In a robot arm's spring balancer, a 40 mm rod slides out through the barrel's nose and carries a 12 kg piston on its inner end. Three coil springs round the rod, about 46 kg together, rest with one end on the piston, which so bears half their weight too. This part guides the rod in two bronze bushes, each 50 mm outside and 40 mm long. From the nose's outer face, which is 132 mm across with six M8 threads on an 84 mm circle, a 60 mm bore runs 51 mm inward. Beyond it a loose spring seat with a 60.3 mm hole, 20 mm deep, must be centred too. The piston's face lies between 518 and 278 mm inside, with a ridge 12 mm proud of it, and must stay clear of a bore 9 mm outside its rim. We need 40 a year.

The piston hangs on the rod like a weight on a long stick, so the bushes should stand far apart. The piston's ridge comes to within 266 mm of the nose. I let the sleeve reach 206 mm in, which puts the bushes' middles 182 mm apart. With the piston fully back, 332 mm beyond the inner bush, its 12 kg and the springs' 23 kg make 350 N, which gives 350 × 514 / 182 = 990 N there, only 0.6 MPa. The bushes' 0.06 mm of play lets the piston sink less than 0.2 mm of its 9.

It's turned from C45 bar and drilled through at 44 mm, clear of the rod; a 50 mm seat is bored at each end. The sleeve is 59.9 mm outside, a sliding fit in the nose; it centres the spring seat too, and leaves 5 mm of wall round the bushes.

A flange 104 mm across and 16 mm thick takes the six M8 heads and lets the guide be drawn out from the front.

CAD program (OpenSCAD, mm):

```openscad
// Rod guide. Its flange lies on the barrel's nose at z = 0; it has a bush at each end.

$fn = 96;
eps = 0.01;

screw_clearance = 9;  // M8
lead_in = 1;

// outside, bore and length in the barrel
outside = 60;
bore = 44;
long = 206;

// across and thick
flange = 104;
thick = 16;

screw_circle = 84;
screw_count = 6;

bush_outside = 50;
bush_length = 40;

// A pilot for a seat of diameter d; its play outlasts the scatter of a milled seat.
function slip(d) = d - (d <= 50 ? 0.04 : d <= 180 ? 0.1 : 0.2);

r = slip(outside) / 2;

// The places of a bolt circle, straddling the centre lines.
module ring_of(circle_d, count) {
    for (k = [0 : count - 1])
        rotate([0, 0, (k + 0.5) * 360 / count])
            translate([circle_d / 2, 0, 0])
                children();
}

// A bored seat with its lead-in, down from z = 0.
module seat(d, depth) {
    rotate_extrude()
        polygon([
            [0, -depth],
            [d / 2, -depth],
            [d / 2, -lead_in],
            [d / 2 + lead_in, 0],
            [d / 2 + lead_in, eps],
            [0, eps]
        ]);
}

module guide() {
    difference() {
        rotate_extrude()
            polygon([
                [bore / 2, -long],
                [r - 1, -long],
                [r, 1 - long],
                [r, 0],
                [flange / 2, 0],
                [flange / 2, thick - 1],
                [flange / 2 - 1, thick],
                [bore / 2, thick]
            ]);

        translate([0, 0, thick])
            seat(bush_outside, bush_length);
        translate([0, 0, -long])
            mirror([0, 0, 1])
                seat(bush_outside, bush_length);

        ring_of(screw_circle, screw_count)
            translate([0, 0, -eps])
                cylinder(d = screw_clearance, h = thick + 2 * eps);
    }
}

guide();
```
